One corner of a controller board has to be carried and kept from shifting sideways, but nothing can be tightened on top of it there. The part that does this sits between a printed deck and the board.

- Deck: 3.3 mm thick, with a 3.4 mm hole. The kit's M3 × 16 pan-head screw comes up from below.
- Board: 1.6 mm thick, underside 6 mm above the deck, with a 3.2 mm hole on the same centre.
- Above the board, a socket strip ends 2.29 mm from that centre.
- Below the board, a live soldered leg stands 3.56 mm from the centre. It is 1.6 mm across at the board, narrows downward and ends 1.4 mm below.
- Load: up to 50 N straight down as a hand presses boards on.
- Quantity: 50 a year, used indoors.

An M3 nut needs at least 2.75 mm from its centre, and the socket leaves 2.29 mm. So the post itself is the nut: it is tapped M3 right through and tightened onto the deck from below. The screw then stands 16 − 3.3 − 6 = 6.7 mm above it, as a stud that locates the board's hole.

The body is 6 mm across and 6 mm high. Straight to the top, it would touch the soldered leg. The upper 2 mm therefore taper to 4.6 mm, which leaves about 0.45 mm. Acetal also insulates if the two ever meet.

The tip bears on the board over a ring from 3.2 to 4.6 mm, 8.6 mm². At 50 N that is 5.8 MPa, easy for acetal. It is turned from bar, which needs no tooling of its own and gives a clean thread. The thread's mouth at the deck end is countersunk to lead the screw in.

The part in CadQuery (millimetres):

```python
"""Locating post, drawn upside down: z = 0 is the tip under the board, z = 6 the end on the deck."""

import cadquery as cq

POST_D, POST_H, POST_CHAMFER = 6, 6, 0.3
POST_THREAD = 3
POST_TIP_D, POST_TAPER_L = 4.6, 2  # the locating post narrows toward the controller, beside the live soldered leg under the board
bore = POST_THREAD
tip_d = POST_TIP_D
taper_l = POST_TAPER_L

post = (
    cq.Workplane("XZ")
    .polyline([(0, 0), (tip_d / 2, 0), (POST_D / 2, taper_l), (POST_D / 2, POST_H), (0, POST_H)])
    .close()
    .revolve(360, (0, 0, 0), (0, 1, 0))
    .faces(">Z")
    .edges()
    .chamfer(POST_CHAMFER)
    .faces(">Z")
    .workplane(origin=(0, 0, POST_H))  # the screw enters here
    .cskHole(bore, bore + 2 * POST_CHAMFER, 90)
)

result = post
```
